In a painting robot's outer arm, a long tube brings one motor's torque to the wrist. This shaft ends that line and drives a ring gear.

- Datum: the front face of the arm's end flange; forward is positive.
- A 20 x 42 x 12 mm ball bearing lies from -12 to 0.
- The tube has a 20 mm bore and ends at -12. The shaft may reach 36 mm into it.
- The ring gear has 64 teeth of module 2, from 58 to 74 mm, on an axis 84 mm away. It slides on from the front. The mesh needs 0.12 mm of backlash, shared equally.
- A needle bearing without an inner ring, 16 x 22 x 12 mm, lies from 80 to 92 mm, in a hole that ends at 98 mm.
- Torque is 26 Nm rated and 62.5 Nm at peak.
- Runs in grease; teeth can't be ground. 400 a year.

An 84 mm centre distance with 64 teeth leaves 20 teeth for the pinion. At peak they carry 62.5 / 0.020 = 3.1 kN.

The needles run straight on the nose, and with the teeth 20 mm from them they take 78% of the load. Nose and teeth must both be hard while the core stays tough, so I choose 16MnCr5, turned, hobbed and case-hardened. Only the two journals are ground.

The teeth are 18 mm wide, 1 mm more than the ring gear at each end, so an axial error costs no contact. They are cut 0.06 mm thin for the backlash. A 1 mm chamfer at the front helps the ring gear on.

Behind them a 26 mm body forms the bearing's shoulder. The tail is 19.7 mm across and slips into the tube, where two crossed 6 mm pins hold it. At a pin hole, peak torque puts about 58 MPa of shear into it, before the notch effect.

The part in build123d (millimetres):

```python
"""J4 pinion shaft."""

import math
from dataclasses import dataclass
from functools import cache
from build123d import *

GRIP = 0.006
LEAD = 0.5
PITCH = {3: 0.5, 4: 0.7, 5: 0.8, 6: 1, 8: 1.25, 10: 1.5, 12: 1.75, 16: 2, 20: 2.5}


def polar(r, angle):
    return r * math.cos(math.radians(angle)), r * math.sin(math.radians(angle))


def top(z):
    return Pos(0, 0, z)


@dataclass(eq=False)
class Holes:
    """Like holes in one face. `at` lies in the face, its z pointing out of the metal."""
    at: Location
    points: list
    d: float
    depth: float
    thread: float = 0  # tapped length; d is then the thread's size
    sink: float = 0
    flat: bool = False
    ream: bool = False

    def spots(self, lift=0):
        return [self.at * Pos(x, y, lift) for x, y in self.points]


def side_socket(r, angle, z, turn=0):
    return Rot(0, 0, angle) * Pos(r, 0, z) * Rot(0, 90, turn)


COLLAR_BACK = -220
SHAFT_BEARING = (20, 42, 12)
HK_BORE = 16  # shaft diameter, inside the needles
HK_OD = 22  # outside diameter, once pressed in
NOSE_BEARING = (HK_BORE, HK_OD)
NOSE_BOSS_FACE = -141
NOSE_BOSS_LEN = 16
SOCKET_LEN = 36
CROSS_PIN = 6
CROSS_PINS = ((10, 90), (26, 0))  # along each socket, and round it
RING_MODULE = 2
SHAFT_TEETH = 20
RING_WIDTH = 16
RING_BACKS = (-162, -182, -202)
BACKLASH, PRESSURE_ANGLE = 0.1, 20  # backlash comes off each tooth
WRIST_BACKLASH = 0.06


def outline(points, radius=0):
    with BuildSketch() as sketch:
        with BuildLine():
            Polyline(*points, close=True)
        make_face()
        if radius:
            fillet(sketch.vertices(), radius)
    return sketch.sketch


def pad(sketch, at, height, taper=0, mode=Mode.ADD):
    """Extrudes a sketch from a frame, along that frame's z."""
    with BuildPart(mode=Mode.PRIVATE) as tool:
        extrude(sketch, height, dir=(0, 0, 1), taper=taper)
    add(at * tool.part, mode=mode)


def spin(profile, at=Location(), mode=Mode.ADD):
    """Revolves (radius, z) points about a frame's z."""
    with BuildPart(mode=Mode.PRIVATE) as tool:
        revolve(Plane.XZ * outline(profile), Axis.Z)
    add(at * tool.part, mode=mode)


def drill(*tables):
    cuts = []
    for holes in tables:
        r = (holes.d - PITCH[holes.d] if holes.thread else holes.d) / 2
        mouth = [(holes.sink / 2, 0), (holes.d / 2, (holes.d - holes.sink) / 2)] if holes.sink else [(holes.d / 2, 0)]
        thread = [(holes.d / 2, -holes.thread), (r, -holes.thread)] if holes.thread else []
        with BuildPart(mode=Mode.PRIVATE) as tool:
            spin([(0, 0), *mouth, *thread, (r, -holes.depth), (0, -holes.depth - (0 if holes.flat else 0.6 * r))])
        cuts += [at * tool.part for at in holes.spots()]
    if cuts:
        add(cuts, mode=Mode.SUBTRACT)


def broken(profile):
    """A turned profile whose corners marked (radius, z, size) are chamfered."""
    points = []
    for k, (r, z, *size) in enumerate(profile):
        for other in (profile[k - 1], profile[(k + 1) % len(profile)]) if size else ():
            share = size[0] / math.dist((r, z), other[:2])
            points.append((r + (other[0] - r) * share, z + (other[1] - z) * share))
        points += [] if size else [(r, z)]
    return points


def half_tooth(module, teeth, r, backlash):
    """Half the angle of an involute tooth at radius r, in radians."""
    pressure, pitch_r = math.radians(PRESSURE_ANGLE), module * teeth / 2
    roll = math.acos(min(1, pitch_r * math.cos(pressure) / r))
    return (math.pi * module / 2 - backlash) / (2 * pitch_r) + math.tan(pressure) - pressure - math.tan(roll) + roll


def hob(module, teeth, z0, z1, backlash=BACKLASH):
    """Cuts spur teeth, one of them on +x."""
    pitch_r, step = module * teeth / 2, 360 / teeth
    root, tip = pitch_r - 1.25 * module, pitch_r + 1.2 * module
    low = max(pitch_r * math.cos(math.radians(PRESSURE_ANGLE)), root + 0.3 * module)
    flank = [polar(r, step / 2 - math.degrees(half_tooth(module, teeth, r, backlash))) for r in (root, low, (low + pitch_r) / 2, pitch_r, tip)]
    with BuildSketch() as gap:
        with BuildLine():
            Line(*flank[:2])
            Spline(*flank[1:])
            mirror(about=Plane.XZ)
            for x, y in (flank[0], flank[-1]):
                Line((x, y), (x, -y))
        make_face()
    with BuildSketch() as gaps:
        with PolarLocations(0, teeth, step / 2):
            add(gap.sketch)
    pad(gaps.sketch, top(z0), z1 - z0, mode=Mode.SUBTRACT)


def cross_holes(r, socket):
    return [Holes(side_socket(r, angle, socket + z), [(0, 0)], CROSS_PIN, 2 * r + 1) for z, angle in CROSS_PINS]


PINION_SHAFT_HOLES = cross_holes(SHAFT_BEARING[0] / 2, -SHAFT_BEARING[2] - SOCKET_LEN)
NOSE_SPAN = (NOSE_BOSS_FACE - COLLAR_BACK - 2, NOSE_BOSS_FACE - COLLAR_BACK + NOSE_BOSS_LEN)


def shaft_teeth_span(k):
    return RING_BACKS[k] - COLLAR_BACK - 1, RING_BACKS[k] - COLLAR_BACK + RING_WIDTH + 1


def pinion_shaft_profile(k):
    (back, front), r, tip = shaft_teeth_span(k), SHAFT_BEARING[0] / 2, RING_MODULE * (SHAFT_TEETH / 2 + 1)
    seat, end, nose = -SHAFT_BEARING[2], -SHAFT_BEARING[2] - SOCKET_LEN, NOSE_BEARING[0] / 2 - GRIP
    return broken([(0, end), (r - 0.15, end, 1), (r - 0.15, seat - 1), (r + GRIP, seat), (r + GRIP, 0), (13, 0), (13, back), (tip, back, LEAD), (tip, front, 1),
                   (r + 1, front), (r + 1, NOSE_SPAN[0]), (nose, NOSE_SPAN[0]), (nose, NOSE_SPAN[1], 1.5), (0, NOSE_SPAN[1])])


@cache
def make_pinion_shaft(k):
    with BuildPart() as shaft:
        spin(pinion_shaft_profile(k))
        drill(*PINION_SHAFT_HOLES)
        hob(RING_MODULE, SHAFT_TEETH, *shaft_teeth_span(k), WRIST_BACKLASH)
    return shaft.part


result = make_pinion_shaft(0)
```
